Between the motor and the second gear stage of a handheld rubber extruder, a wheel must reduce 15,000 rpm eightfold and turn its shaft with 2.2 N m, or 5.2 N m for a moment when cold rubber jams the tool. From the front face of the shaft's rear bearing, the seat runs 10 mm forward at 9.02 mm diameter, without a shoulder, and has a key 3 mm wide and 8 mm long, centred at 5.5 mm and standing 1.2 mm proud; the motor's 8-tooth pinion (module 0.6, 20 degrees, profile shift +0.55) covers that whole length on an axis 21.6 mm away. One fixed wall lies level with the bearing's face and another comes within 20.4 mm of the shaft's axis; the wheel runs in grease, and 1,000 are made a year.

Eight to one from an 8-tooth pinion takes 64 teeth. With a profile shift of -0.55 against the pinion's +0.55, the axes stay at 0.6 x 72 / 2 = 21.6 mm, and the 38.9 mm wheel passes the side wall with 0.9 mm to spare.

The face is 9 mm wide: it fills the seat but for 1 mm, which keeps the turning wheel off the fixed wall at the bearing. The tooth force is 2.16 N m / 19.2 mm / cos 20° = 120 N, and the flanks see 0.418 x √(120 x 206,000 / (9 x 0.73)) = 810 MPa. That calls for hard teeth, so I use 16MnCr5, hobbed and then case-hardened.

The seat has no shoulder, so the 9 mm bore is a 0.02 mm press fit that stops the wheel from creeping along the shaft. The key carries the torque, in a keyway cut right through with 0.2 mm of room above the key. Both faces are flat, so blanks can be hobbed in a stack.

The model, in CadQuery:

```python
"""Cluster wheel."""

from math import acos, cos, degrees, pi, radians, sin, tan
import cadquery as cq

CLUSTER_GEAR = (0.6, 64, -0.55)
BACKLASH = 0.05
CLUSTER_W = 9
CLUSTER_SEAT = 9
CLUSTER_KEY = (3, 8, 1.8, 1.4)
KEY_PLAY = 0.05


def polar(r, angle):
    return r * cos(radians(angle)), r * sin(radians(angle))


def teeth(module, count, shift):
    """The outline of a 20 degree involute gear, with a tooth on +x."""
    pitch, angle = module * count / 2, radians(20)
    base, root, tip = pitch * cos(angle), pitch + module * (shift - 1.25), pitch + module * (1 + shift)
    thick = (module * (pi / 2 + 2 * shift * tan(angle)) - BACKLASH) / (2 * pitch)
    # radius and half the tooth's angle there, from root to tip
    flank = [
        (r, degrees(thick + tan(angle) - angle - tan(acos(base / r)) + acos(base / r)))
        for r in (root + (tip - root) * k / 4 for k in range(5))
    ]
    step = 360 / count
    outline = cq.Workplane("XY").moveTo(*polar(root, -flank[0][1]))
    for i in range(count):
        mid = i * step
        rising = [polar(r, mid - half) for r, half in flank]
        falling = [polar(r, mid + half) for r, half in reversed(flank)]
        outline = (
            outline.spline(rising[1:], includeCurrent=True)
            .lineTo(*falling[0])
            .spline(falling[1:], includeCurrent=True)
            .threePointArc(polar(root, mid + step / 2), polar(root, mid + step - flank[0][1]))
        )
    return outline.close()


gear = CLUSTER_GEAR
width = CLUSTER_W
bore = CLUSTER_SEAT
key = CLUSTER_KEY

keyway = cq.Workplane("XY").box(
    bore / 2 + key[3], key[0] + KEY_PLAY, width, centered=(False, True, False)
)

body = (
    teeth(*gear)
    .extrude(width)
    .faces(">Z")
    .workplane(origin=(0, 0, width))
    .hole(bore)
    .cut(keyway)
)

result = body
```
